- Carries a free-running landing wheel that keeps a climbing robot's frame off the wall.
- Datum: the outer edge of a frame beam, where its 20 mm wide wall-side face meets its outer side.
- The beam's face has a T-slot along its middle, 10 mm in from the datum, for M4 slot nuts.
- The wheel's axle is an M4 screw, square to the beam's outer side and 27 mm from the beam's face toward the wall. The wheel is 60 mm in diameter and 8 mm wide. It runs outside the beam, its middle 4.3 mm beyond the plane of the outer side.
- Worst load: 130 N on one wheel, straight toward the beam, when the robot is laid down and rocks on two wheels.
- Indoors, with condensation.
- 40 a year.

Two faces at right angles, one on the beam and one for the axle, are what stock angle already has. I saw 30 mm lengths of 40 x 20 x 3 mm angle in 6063 and drill them in a jig, so nothing is bent or milled.

The short leg covers the beam's 20 mm face. Two 4.5 mm holes, 16 mm apart over the slot, stop the bracket from turning. The long leg stands flush with the beam's outer side and has a 4.5 mm axle hole 27 mm up.

The wheel's load acts 5.8 mm from the middle of the long leg: 130 N x 5.8 mm = 0.75 N m. Beside the axle hole, 25.5 mm of width at 3 mm thickness has a section modulus of 38 mm³, so the stress is 20 MPa, far below yield. Tumbling takes off the saw's burrs, and anodising protects it.

The part in CadQuery (millimetres):

```python
"""Wheel bracket."""

import cadquery as cq

CLEAR = {2.5: 2.9, 3: 3.4, 4: 4.5, 5: 5.5, 8: 9}
ANGLE_WALL = 3
LIGHT_ANGLE = (40, 20, ANGLE_WALL)
CELL = 20
DEPTH = 195
WHEEL_Y = 222
WHEEL_BRACKET_L = 30
WHEEL_SCREW_Z = 8


def angle_bar(length, size=LIGHT_ANGLE):
    """Stock angle along Z: the long leg on +X, the short one on +Y."""
    long, short, wall = size
    corners = [(0, 0), (long, 0), (long, wall), (wall, wall), (wall, short), (0, short)]
    return cq.Workplane("XY").polyline(corners).close().extrude(length / 2, both=True)


LONG_LEG, SHORT_LEG = cq.Workplane("XZ"), cq.Workplane("YZ", origin=(ANGLE_WALL, 0, 0))
WHEEL_AXLE, WHEEL_FOOT_HOLES = [(WHEEL_Y - DEPTH, 0)], [(CELL / 2, z) for z in (-WHEEL_SCREW_Z, WHEEL_SCREW_Z)]

result = (
    angle_bar(WHEEL_BRACKET_L)
    .copyWorkplane(LONG_LEG)
    .pushPoints(WHEEL_AXLE)
    .hole(CLEAR[4], ANGLE_WALL)
    .copyWorkplane(SHORT_LEG)
    .pushPoints(WHEEL_FOOT_HOLES)
    .hole(CLEAR[4], ANGLE_WALL)
)
```
